Above the pan motor of a small camera gimbal, a cap must hold the shaft's upper bearing in line with the lower one. Heights are from the top face of the motor housing.

- The housing has a 38 mm bore, a 54 mm flange and four M2.5 threads on a 48 mm circle, at 30, 150, 210 and 330 degrees.
- The motor's windings, 35 mm across, rise to 0.1 mm below the face.
- The bearing is 17 × 26 × 5 mm and sits from 2 to 7 mm. A nut on the shaft presses it downward.
- The gimbal's arm is bolted on top, with its underside at 4 mm. It has a recess 38 mm wide and 3 deep, and beyond that a 29 mm bore.
- One 2 mm motor lead must leave upward, sealed, 16.6 mm from the axis at 180 degrees, where the arm has a 3.2 mm hole for it.
- A landing puts about 750 N sideways on the bearing.
- 400 a year, in salt spray.

Alignment is the cap's whole purpose, so the bearing seat and both spigots are turned from bar about one axis. Anodised 6061-T6 resists the spray at little weight.

The lower spigot, 38 mm wide and 2 deep, centres the cap in the motor housing; the upper one, 1.5 high, centres the arm. The 750 N therefore pass through metal fits and not through the screws.

The bearing seat is 26.03 mm, which leaves room for retaining compound. Its lower shoulder, 24 mm inside, takes the nut's preload. The top 1.5 mm of the bearing stands in a 28.6 mm collar, which ends level with the arm's recess.

Underneath, a 36 mm recess runs 1 mm past the face to clear the windings. The flange is 4 mm thick with four 2.8 mm holes. A 3.2 mm hole takes the lead's grommet, just outside the collar.

CAD program (build123d, mm):

```python
"""Pan cap."""

import math
from build123d import *

TOP_BEARING = (17, 26, 5)
STATOR_D = 38
HOUSING_Z = 5
HOUSING_L = 26.5
CAP_D = 54
CAP_T = 4
CAP_PCD = 48
CAP_SPIGOTS = (2, 1.5)
BOND = 0.03
CAP_Z = HOUSING_Z + HOUSING_L
CAP_ROOM, TOP_BEARING_Z, CAP_COLLAR = (36, 1), 2, 28.6  # CAP_ROOM clears the end windings; z from the flange's underside, which lies on the housing's top face
NUT_Z = CAP_Z + TOP_BEARING_Z + TOP_BEARING[2]
PAN_LEAD_R = 16.6
GROMMET_D = 3.2
CAP_SCREWS = [(CAP_PCD / 2 * math.cos(math.radians(a)), CAP_PCD / 2 * math.sin(math.radians(a))) for a in (30, 150, 210, 330)]
CUT = Mode.SUBTRACT


def cut(*solids):
    add(list(solids), mode=CUT)


def outline(points, r=0):
    face = Face(Wire.make_polygon(points))
    return face.fillet_2d(r, face.vertices()) if r else face


def rod(a, b, d, end_d=None):
    way = Vector(b) - Vector(a)
    plane = Plane(a, z_dir=way)
    return Solid.make_cone(d / 2, end_d / 2, way.length, plane) if end_d else Solid.make_cylinder(d / 2, way.length, plane)


def post(place, z, d, end_d=None):
    return rod((*place, z[0]), (*place, z[1]), d, end_d)


def turned(profile):
    """A (diameter, z) profile revolved about z."""
    return Solid.revolve(outline([(d / 2, 0, z) for d, z in profile]), 360, Axis.Z)


CAP_ENDS = (-CAP_SPIGOTS[0], CAP_T + CAP_SPIGOTS[1])  # one spigot centres it in the housing, the other centres the stow arm
CAP_TOP = NUT_Z - CAP_Z
CAP_OUTSIDE = [(STATOR_D - 0.8, CAP_ENDS[0]), (STATOR_D, CAP_ENDS[0] + 0.4), (STATOR_D, 0), (CAP_D, 0), (CAP_D, CAP_T), (STATOR_D, CAP_T), (STATOR_D, CAP_ENDS[1] - 0.4), (STATOR_D - 0.8, CAP_ENDS[1]),
               (CAP_COLLAR, CAP_ENDS[1]), (CAP_COLLAR, CAP_TOP)]
CAP_BORE = [(CAP_ROOM[0], CAP_ENDS[0]), CAP_ROOM, (TOP_BEARING[1] - 2, CAP_ROOM[1]), (TOP_BEARING[1] - 2, TOP_BEARING_Z), (TOP_BEARING[1] + BOND, TOP_BEARING_Z),
            (TOP_BEARING[1] + BOND, CAP_TOP - 0.4), (TOP_BEARING[1] + 0.8, CAP_TOP)]

with BuildPart() as cap:
    add(turned(CAP_OUTSIDE + CAP_BORE[::-1]))
    cut(*(post(p, (0, CAP_T), 2.8) for p in CAP_SCREWS), post((-PAN_LEAD_R, 0), CAP_ENDS, GROMMET_D))

result = cap.part
```
